We need a frame that carries a camera's diffuser and ring light and can be lifted out at the bench. Two per camera, 3,000 a year.

Datum: the viewing axis; depths run inward from the housing's side face. The housing offers a U notch open at the top, 31.5 mm wide at 19 above the axis, with flanks tapering 5° each, 4.5 mm corners and a sill 14 below. Behind a 1.6 mm lip runs a groove, 32 wide and 2 thick, down to 16 below. The lid's underside is 18.1 above; a 1.5 mm foam strip under it should be squeezed to 1 mm.

The diffuser has a 25.5 mm rim, 2.4 thick, with its front 0.2 outside the side face. Its body behind is 23.8 mm wide, and a lug 2 wide and 1 deep sits behind the rim at the top. The light board's front lies at depth 5.9, with 1.8 mm thread-forming screws at (±11, 14). Stray light must be kept down. Operators wipe the front with alcohol.

At 3,000 a year, with a collar, bosses and a keyed seat in one piece, this is a moulding. I use black PC-ABS, which reflects little stray light; its resistance to alcohol needs a test.

A 1.6 mm front plate fills the notch with 0.25 mm of play at the flanks and stands on the sill, which sets the height. Behind it a tongue, 31.2 × 1.6 mm, runs in the groove. It ends 0.4 mm above the groove's floor, so only the sill carries, and 1 mm below the lid, which leaves the foam its squeezed height.

The diffuser drops into a 25.7 mm seat, with 0.1 mm all round for adhesive and a slot for its lug. A 27.4 mm collar surrounds it and, with two 4.2 mm bosses, reaches back to the light board. Their 1.45 mm pilots suit the screws. Collar and bosses have 1° of draft, and nothing is undercut. The face has nine concentric grooves, 0.3 mm deep.

The part in CadQuery (millimetres):

```python
"""Window insert. It slides down the housing's groove, dry; the lid presses it on its sill through the seal.

z = 0 is the insert's face, 0.2 inside the housing's side face; z points outward, and y up from the viewing axis.
HEIGHT, FLOOR, AXIS_Z, NOTCH_Z and LID_Z are heights above the housing's underside.
"""

from math import radians, tan
import cadquery as cq

HEIGHT = 39
FLOOR = 4
REBATE = 0.9
AXIS_Z = 20
NOTCH_W, NOTCH_Z, NOTCH_TAPER, NOTCH_R = 31.5, 6, 5, 4.5
GROOVE_W = 32
INSERT_PLAY = 0.25
TONGUE_PLAY = 0.4
RIPPLE_R, RIPPLE_PITCH, RIPPLES, RIPPLE_DEPTH = 14.8, 1, 9, 0.3
DISC_D = 25.5
DISC_PROUD = 0.4
DISH_DEPTH = 4.8
DISC_T = 1.2
DISC_KEY = (2, 1.9, 1)
PLATE_T = 1.6
TONGUE_T = 1.6
DISC_RIM = 2.4
SEAL_GAP = 1
COLLAR_D, COLLAR_BORE, DRAFT, GLUE = 27.4, 24, 1, 0.1
RING_SCREWS, RING_BOSS_D, RING_PILOT, RING_PILOT_DEPTH = [(-11, 14), (11, 14)], 4.2, 1.45, 4.3
INSERT_T = DISH_DEPTH + DISC_T + GLUE - DISC_PROUD
LID_Z = HEIGHT - REBATE


def turned(profile):
    """A solid of revolution about z, through (r, z) points."""
    return cq.Workplane("XZ").polyline(profile).close().revolve(360, (0, 0, 0), (0, 1, 0))


def notch(play=0, top=HEIGHT + 2):
    """The tapered U in each side wall, about the viewing axis."""
    half = lambda z: NOTCH_W / 2 - play + (z - HEIGHT) * tan(radians(NOTCH_TAPER))
    points = [(side * half(z), z - AXIS_Z) for side, z in ((-1, NOTCH_Z), (1, NOTCH_Z), (1, top), (-1, top))]
    return cq.Sketch().polygon(points + points[:1]).vertices("<Y").fillet(NOTCH_R).reset()


def disc_key(play=0):
    """The lug behind the diffuser's rim that sets its opening square, down from z = 0."""
    depth = DISC_KEY[2] + play
    return (
        cq.Workplane("XY")
        .circle(DISC_D / 2 + play)
        .circle(DISC_D / 2 - DISC_KEY[1])
        .extrude(-depth)
        .intersect(cq.Workplane("XY").box(DISC_KEY[0] + 2 * play, DISC_D, 2 * depth + 1, centered=(True, False, True)))
    )


top, back = LID_Z - SEAL_GAP, PLATE_T + TONGUE_T
body = cq.Workplane("XY").placeSketch(notch(INSERT_PLAY, LID_Z - INSERT_PLAY)).extrude(-PLATE_T)
for r in (RIPPLE_R + k * RIPPLE_PITCH for k in range(RIPPLES)):
    body = body.cut(turned([(r - RIPPLE_DEPTH, 0), (r, -RIPPLE_DEPTH), (r + RIPPLE_DEPTH, 0)]))

# Tongue, collar, the diffuser's seat and screw bosses
tongue = (
    cq.Workplane("XY")
    .box(GROOVE_W - 2 * TONGUE_PLAY, top - FLOOR - TONGUE_PLAY, TONGUE_T, centered=(True, False, False))
    .translate((0, FLOOR + TONGUE_PLAY - AXIS_Z, -back))
)
collar = cq.Workplane("XY", origin=(0, 0, -back)).circle(COLLAR_D / 2).extrude(back - INSERT_T, taper=DRAFT)
bosses = (
    cq.Workplane("XY", origin=(0, 0, -back))
    .pushPoints(RING_SCREWS)
    .circle(RING_BOSS_D / 2)
    .extrude(back - INSERT_T, taper=DRAFT)
)
body = body.union(tongue).union(collar).union(bosses)

seat, bore = DISC_RIM - DISC_PROUD, COLLAR_BORE / 2
body = body.cut(turned([
    (0, 0), (0, -INSERT_T), (bore + INSERT_T * tan(radians(DRAFT)), -INSERT_T), (bore, -seat),
    (DISC_D / 2 + GLUE, -seat), (DISC_D / 2 + GLUE, 0),
]))
body = body.cut(disc_key(GLUE).translate((0, 0, -seat)))
pilots = (
    cq.Workplane("XY", origin=(0, 0, -INSERT_T))
    .pushPoints(RING_SCREWS)
    .circle(RING_PILOT / 2)
    .extrude(RING_PILOT_DEPTH)
)

result = body.cut(pilots)
```
